- Joins an upright mast to the sliding carriage of an air cylinder.
- Datum: x from the left end of the carriage's top face, y from its middle line. That face is 76 x 40 mm, with M4 threads 8.5 mm deep at x = 12, 25, 51 and 64, y = ±11.
- The mast, 15 x 40 mm, stands at x = 0 to 15. It has M5 threads in its lower end at x = 7.5, y = ±13.5.
- A second cylinder's end cap stands beside it, level with the mast's lower end, at x = 15 to 45, y = ±15.
- An 8 mm square arm lies on top, with M3 threads in its underside at x = 71, y = -8.5 and -16.
- A switch's live tab, 4.8 mm wide, runs out over the right end from x = 63 at y = 4. It can dip 0.8 mm below the mast's lower end. Keep 2 mm from it.
- Load: 100 N along x, 328 mm up the mast. 30 a year.

Everything above has to stand on a flat face, and the cylinder's cap covers two of the carriage screws. So all heads must be sunk: the four M4 from above, the M5 and M3 from below.

A plate 76 x 40 x 8 in 6061 covers the carriage. With 8 mm, an M4 x 16 still reaches 8 mm into the carriage's threads.

The hand's push gives about 34 N m at the carriage. The plate tilts about its end, 51 and 25 mm from the two screw rows, so the far screws carry about 270 N each. The mast is only 15 mm thick, so its two M5 work on a 7.5 mm lever and take about 2.2 kN each. That is why they are M5.

Under the live tab I mill a recess 12 wide and 3 deep, open at the right end. It keeps 2 mm of air at the switch's lowest setting. The plate is milled from a sawn block in two setups, then anodised.

The model, in build123d:

```python
"""Mast foot."""

from typing import NamedTuple
from build123d import *

UP = (0, 0, 1)
DOWN = (0, 0, -1)
SIDES = (-1, 1)
ON_END = (Align.CENTER, Align.CENTER, Align.MIN)
CLEARANCE = {3: 3.4, 4: 4.5, 5: 5.5, 6: 6.6, 8: 9.0}
COUNTERSINK = {3: 6.72, 4: 8.96, 5: 11.2}  # ISO 10642
DRILL_POINT = 0.3  # length of a 118 degree point, in diameters
CARRIAGE_STEP, CARRIAGE_ROW = 13, 11
AXIS_Y = -6
TRAVEL_X = 84
MAST_FOOT_L, MAST_FOOT_T, MAST_FOOT_R = 76, 8, 2
RECESS_X, RECESS_Y, RECESS_W, RECESS_H = 63, 4, 12, 3  # keeps the foot 2 from the bottom switch's live tab at its lowest setting
MAST_T = 15
MAST_W = 40
MAST_CORES = 13.5
MAST_LEFT = TRAVEL_X - MAST_FOOT_L / 2
ARM_X = 117
ARM_SCREWS = (-14.5, -22)


class Bore(NamedTuple):
    """A drilled hole from its mouth: depth at full diameter, thread and its depth, countersink, and whether it is reamed."""
    at: tuple
    along: tuple
    d: float
    depth: float
    tap: float = 0
    tap_depth: float = 0
    sink: float = 0
    ream: bool = False


def sunk(at, along, size, wall):
    return Bore(at, along, CLEARANCE[size], wall + 0.5, sink=COUNTERSINK[size])


def facing(at, way, x_dir=None):
    """The place at a point whose z axis points that way."""
    return Plane(origin=at, x_dir=x_dir, z_dir=way).location


def drill(holes):
    for hole in holes:
        with Locations(facing(hole.at, hole.along)):
            Cylinder(hole.d / 2, hole.depth, align=ON_END, mode=Mode.SUBTRACT)
            if hole.tap:
                Cylinder(hole.tap / 2, hole.tap_depth, align=ON_END, mode=Mode.SUBTRACT)
            if hole.sink:
                Cone(hole.sink / 2, 0, hole.sink / 2, align=ON_END, mode=Mode.SUBTRACT)
            with Locations((0, 0, hole.depth)):
                Cone(hole.d / 2, 0, DRILL_POINT * hole.d, align=ON_END, mode=Mode.SUBTRACT)


FOOT_BOLTS = [(MAST_FOOT_L / 2 + k * CARRIAGE_STEP, s * CARRIAGE_ROW) for k in SIDES for s in SIDES]
FOOT_MAST_BOLTS = [(MAST_T / 2, s * MAST_CORES) for s in SIDES]
FOOT_ARM_BOLTS = [(ARM_X - MAST_LEFT, y - AXIS_Y) for y in ARM_SCREWS]

with BuildPart() as foot:
    with BuildSketch():
        RectangleRounded(MAST_FOOT_L, MAST_W, MAST_FOOT_R, align=(Align.MIN, Align.CENTER))
    extrude(amount=MAST_FOOT_T)
    with BuildSketch(Plane.XY.offset(MAST_FOOT_T)):
        SlotCenterPoint((MAST_FOOT_L, RECESS_Y), (RECESS_X, RECESS_Y), RECESS_W)
    extrude(amount=-RECESS_H, mode=Mode.SUBTRACT)
    drill([sunk((x, y, MAST_FOOT_T), DOWN, 4, MAST_FOOT_T) for x, y in FOOT_BOLTS])
    drill([sunk((x, y, 0), UP, 5, MAST_FOOT_T) for x, y in FOOT_MAST_BOLTS])
    drill([sunk((x, y, 0), UP, 3, MAST_FOOT_T) for x, y in FOOT_ARM_BOLTS])

result = foot.part
```
